A drone's two battery packs, 4.3 kg together, lie on a tray held by four legs under its lower deck. Design the front leg, the same for left and right, 200 a year. Take the deck's underside as height zero, and measure rearward from the middle of the leg's top. A 4 mm cleat lies between deck and leg, with M3 screws coming down at -11 and 11 mm. The tray's upper face is 98 mm down, with M3 screws coming up at 20 and 42 mm. A 2 mm end plate stands against the leg's front at -11 mm, from 35 to 68 mm down, with M3 screws at 41 and 60 mm. The packs' flank runs 7 mm inside the plane of the screws. In a hard landing this leg takes about 120 N downward. Every gram costs flight time.

The feet stand 31 mm behind the top, so the leg leans, and it has to take bending as well as pull. A lattice does that with little metal. It is milled from 8 mm 6061 plate lying flat; the threads are cut in a jig. At 8 mm thick it clears the packs by 3 mm and leaves metal round an M3 thread.

The leg is 32 mm wide, with ribs of about 3 mm and inside corners of 1.6 mm radius for the cutter. Bosses at top and bottom give the screws 8 mm of thread. If the top has to take all the bending, 120 N × 31 mm over screws 22 mm apart adds 169 N to one of them, on top of its 60 N share, which M3 carries easily.

A braced post stands out in front as the end plate's seat, with two M3 threads 5 mm deep.

CAD program (build123d, mm):

```python
"""Front hanger, drawn flat: x to the rear from the middle of its top, y up from the deck's underside, z through the plate. end 0 is the front leg, 1 the rear one."""

import math
from build123d import *

PITCH = {2: 0.4, 2.5: 0.45, 3: 0.5, 4: 0.7, 5: 0.8}
INSIDE_R = 1.6
WIRE_INSERT = {4: (4.9, 6), 5: (6, 7.5)}  # steel thread inserts where a screw is worked in the field: outside, length
HANGER_T = 8
HANGER_W = 32
HANGER_H = 98
HANGER_BLOCK = 20
HANGER_LEAN = 31
HANGER_RIB = 3
HANGER_Y, HANGER_SCREW, HANGER_THREAD = (-51, 80), 11, 8
CLEAT_T = 4
STOP_Y, STOP_Z, STOP_SCREWS, STOP_POST, STOP_THREAD = (-62, 129), (-68, -35), (-60, -41), 8, 5  # STOP_Z and STOP_SCREWS are heights from the deck's underside; STOP_Y, like HANGER_Y, counts rearward from the drone's middle
GATE_Z = sum(STOP_Z) / 2
UP = (Align.CENTER, Align.CENTER, Align.MIN)
SIDES = (1, -1)


def rod(at, way, d, length, mode=Mode.ADD):
    with Locations(Plane(at, z_dir=way)):
        Cylinder(d / 2, length, align=UP, mode=mode)


def bore(at, way, d, depth, lead_in=0):
    rod(at, way, d, depth, Mode.SUBTRACT)
    if lead_in:
        with Locations(Plane(at, z_dir=way)):
            Cone(d / 2 + lead_in, d / 2, lead_in, align=UP, mode=Mode.SUBTRACT)


def blind_thread(at, way, d, depth):
    """A tapped hole, its core drilled three pitches further."""
    bore(at, way, d, depth)
    bore(at, way, d - PITCH[d], depth + 3 * PITCH[d])


def outline(points):
    """A sketch through the points, whichever way round they run."""
    turning = sum(a[0] * b[1] - b[0] * a[1] for a, b in zip(points, [*points[1:], points[0]]))
    with BuildSketch() as sketch:
        Polygon(*(points if turning > 0 else points[::-1]), align=None)
    return sketch.sketch


def corners_at(sketch, points):
    return [v for v in sketch.vertices() if any(math.dist((v.X, v.Y), p) < 0.01 for p in points)]


def window(points):
    """The opening that is left between ribs along the lines through the points."""
    with BuildSketch() as opening:
        add(outline(points))
        offset(amount=-HANGER_RIB / 2, kind=Kind.INTERSECTION)
        fillet(opening.vertices(), INSIDE_R)
    return opening.sketch


end = 0

half, rib, top, foot = HANGER_W / 2, (HANGER_W - HANGER_RIB - 1) / 2, -HANGER_BLOCK, HANGER_BLOCK - HANGER_H
way, stop, (low, high) = (-1, 1)[end], STOP_Y[end] - HANGER_Y[end], STOP_Z

def lean(x, y):
    return (x + HANGER_LEAN * (y - top) / (foot - top), y)

left = [lean(-rib, y) for y in (top, top + 0.4 * (foot - top), foot)]
right = [lean(rib, y) for y in (top, top + 0.62 * (foot - top), foot)]
with BuildPart() as leg:
    with BuildSketch() as plan:
        add(outline([(-half, -CLEAT_T), (half, -CLEAT_T), (half, top), lean(half, foot), (HANGER_LEAN + half, -HANGER_H), (HANGER_LEAN - half, -HANGER_H), lean(-half, foot), (-half, top)]))
        add(outline([(stop, high), (stop, low), lean(0, low), lean(0, high)]))  # seat of the end plate
        hollows = [lean(way * half, low), lean(way * half, high), (half, top), lean(-half, foot)]
        fillet(corners_at(plan, hollows), INSIDE_R)
        for cell in ([left[0], right[0], left[1]], [right[0], right[1], left[1]], [left[1], right[1], left[2]], [right[1], right[2], left[2]]):
            add(window(cell), mode=Mode.SUBTRACT)
        post, deep = stop - way * STOP_POST, (low + 1.5, high - 1.5)[end]
        meets = top + (post - way * rib) * (foot - top) / HANGER_LEAN
        add(window([(post, deep), lean(way * rib, deep), (post, meets)]), mode=Mode.SUBTRACT)
        for x, y, inward, high in ((0, -CLEAT_T, -1, HANGER_BLOCK - CLEAT_T), (HANGER_LEAN, -HANGER_H, 1, HANGER_BLOCK)):
            with Locations((x, y + inward * (HANGER_THREAD + high - HANGER_RIB / 2) / 2)):
                RectangleRounded(HANGER_W - 2 * HANGER_RIB + 1, high - HANGER_THREAD - HANGER_RIB / 2, INSIDE_R, mode=Mode.SUBTRACT)
            with Locations((x, y + inward * HANGER_THREAD)):
                RectangleRounded(HANGER_SCREW + 2, 2 * (HANGER_THREAD - HANGER_RIB), INSIDE_R, mode=Mode.SUBTRACT)
    extrude(amount=HANGER_T / 2, both=True)
    for side in SIDES:
        bore((side * HANGER_SCREW, -CLEAT_T, 0), (0, -1, 0), 3, HANGER_THREAD + 2)
        bore((HANGER_LEAN + side * HANGER_SCREW, -HANGER_H, 0), (0, 1, 0), 3, HANGER_THREAD + 2)
    if end:
        bore((stop, GATE_Z, 0), (-way, 0, 0), WIRE_INSERT[4][0], STOP_POST + HANGER_RIB)
    else:
        for y in STOP_SCREWS:
            blind_thread((stop, y, 0), (-way, 0, 0), 3, STOP_THREAD)

result = leg.part
```
